- First gear of the drive in a small cat toy, on the motor shaft. It turns at up to 15,000 rpm, both ways, greased.
- Distances in mm from the motor's front face.
- Shaft: 0.8 across, tip at 5.0, with a flat 0.25 from its axis starting at 1.8.
- It drives a nylon wheel of 27 teeth, module 0.3, 20°, profile shift −0.2, tip radius 4.42. Centre distance 5.43, reduction 3.375. The wheel lies from 3.9 to 4.9 and floats 0.1 either way; it is slid into mesh from outside.
- It passes a 4.2 hole that ends at 3.7. A fixed stop stands at 5.5.
- Torque: 0.55 mN m stalled, about 1 when a paw stops the wheel dead.
- 200,000 a year.

A reduction of 3.375 from 27 teeth means 8 teeth here. So few would be badly undercut, so I shift the profile by +0.4 and round the roots fully. The tooth load is small: 1 mN m / 1.2 mm = 0.8 N, or about 9 MPa at the root of a 1 mm face. Moulded nylon carries that and runs quietly.

The weak place is the 0.45 mm of material between tooth root and shaft. A press fit alone might slip or split it, so the bore is D-shaped, only 0.02 mm tight, and the flat drives. A plain hub, 3.4 mm across and 1.8 mm long, thickens the motor end. It stops at 3.3 mm, short of the wheel, which would otherwise run into it.

A funnel at the bore's mouth lets the piece find the shaft and then the flat with a twist. The teeth's outer ends are chamfered so the wheel slides into mesh. The length of 3.8 mm leaves 0.2 mm to the stop.

The model, in FreeCAD:

```python
"""Pinion. Driven by the shaft's flat, and shut in between the flat's end and a fixed stop.

z = 0 is its motor end, 1.5 from the motor's front face, and z points away from the motor.
"""

import math
import FreeCAD as App
import Part
from FreeCAD import Vector


class Gear:
    def __init__(self, module, teeth, shift, tip_r, root_r):
        self.module = module
        self.teeth = teeth
        self.shift = shift
        self.tip_r = tip_r
        self.root_r = root_r


LEAD_IN = 0.3
MOTOR_PINION = Gear(0.3, 8, 0.4, 1.61, 0.84)
PRESSURE_ANGLE = 20
PINION_L = 3.8
PINION_HUB_D = 3.4
PINION_HUB_L = 1.8
SHAFT_PRESS = 0.02
SHAFT_D = 0.8
SHAFT_FLAT = 0.25


def polar(radius, angle):
    return Vector(radius * math.cos(math.radians(angle)), radius * math.sin(math.radians(angle)), 0)


def gear_outline(gear):
    """Involute teeth with full round roots, the first of them on +x."""
    alpha, pitch_r, step = math.radians(PRESSURE_ANGLE), gear.module * gear.teeth / 2, 360 / gear.teeth
    base_r, thick = pitch_r * math.cos(alpha), gear.module * (math.pi / 2 + 2 * gear.shift * math.tan(alpha))

    def half(radius):
        angle = math.acos(min(base_r / radius, 1))
        return math.degrees(thick / (2 * pitch_r) + math.tan(alpha) - alpha - math.tan(angle) + angle)

    roll = math.sqrt(gear.tip_r**2 - base_r**2)
    flank = [math.hypot(base_r, roll * k / 4) for k in range(5)]
    neck_r = gear.root_r / (1 - math.radians(step / 2 - half(base_r)))
    undercut = neck_r < base_r - 0.05  # a pinion's flank runs on radially, and lets the wheel's tip pass
    foot_r = neck_r if undercut else base_r
    edges = []
    for k in range(gear.teeth):
        sides = [[polar(r, k * step + way * half(r)) for r in (foot_r, *flank)] for way in (-1, 1)]
        p = sides[0] + sides[1][::-1]  # up one side of the tooth and down the other
        if undercut:
            edges.append(Part.LineSegment(p[0], p[1]).toShape())
        edges.append(Part.Arc(p[1], p[2], p[3]).toShape())
        edges.append(Part.Arc(p[3], p[4], p[5]).toShape())
        edges.append(Part.LineSegment(p[5], p[6]).toShape())
        edges.append(Part.Arc(p[6], p[7], p[8]).toShape())
        edges.append(Part.Arc(p[8], p[9], p[10]).toShape())
        if undercut:
            edges.append(Part.LineSegment(p[10], p[11]).toShape())
        root = polar(gear.root_r, (k + 0.5) * step)
        edges.append(Part.Arc(p[11], root, polar(foot_r, (k + 1) * step - half(foot_r))).toShape())
    return Part.Face(Part.Wire(edges))


def pinion_teeth(gear, length):
    """Their ends are chamfered, so that the wheel slides into mesh."""
    r = gear.tip_r - LEAD_IN
    teeth = gear_outline(gear).extrude(Vector(0, 0, length))
    cone = Part.makeCone(r + length, r, length)
    cone.rotate(Vector(0, 0, 0), Vector(0, 0, 1), 180 / gear.teeth)  # its seam lies in a gap between teeth
    return teeth.common(cone)


pinion = pinion_teeth(MOTOR_PINION, PINION_L)
pinion = pinion.fuse(Part.makeCylinder(PINION_HUB_D / 2, PINION_HUB_L)).removeSplitter()

# a funnel all round, so that it finds the flat with a twist
hole = Part.makeCylinder((SHAFT_D - SHAFT_PRESS) / 2, PINION_L)
hole = hole.common(Part.makeBox(SHAFT_D, SHAFT_D, PINION_L, Vector(SHAFT_FLAT - SHAFT_D, -SHAFT_D / 2, 0)))
funnel = Part.makeCone(SHAFT_D / 2 + LEAD_IN, SHAFT_D / 2 - LEAD_IN, 2 * LEAD_IN)
pinion = pinion.cut(hole).cut(funnel)

result = pinion
Part.show(result)
```
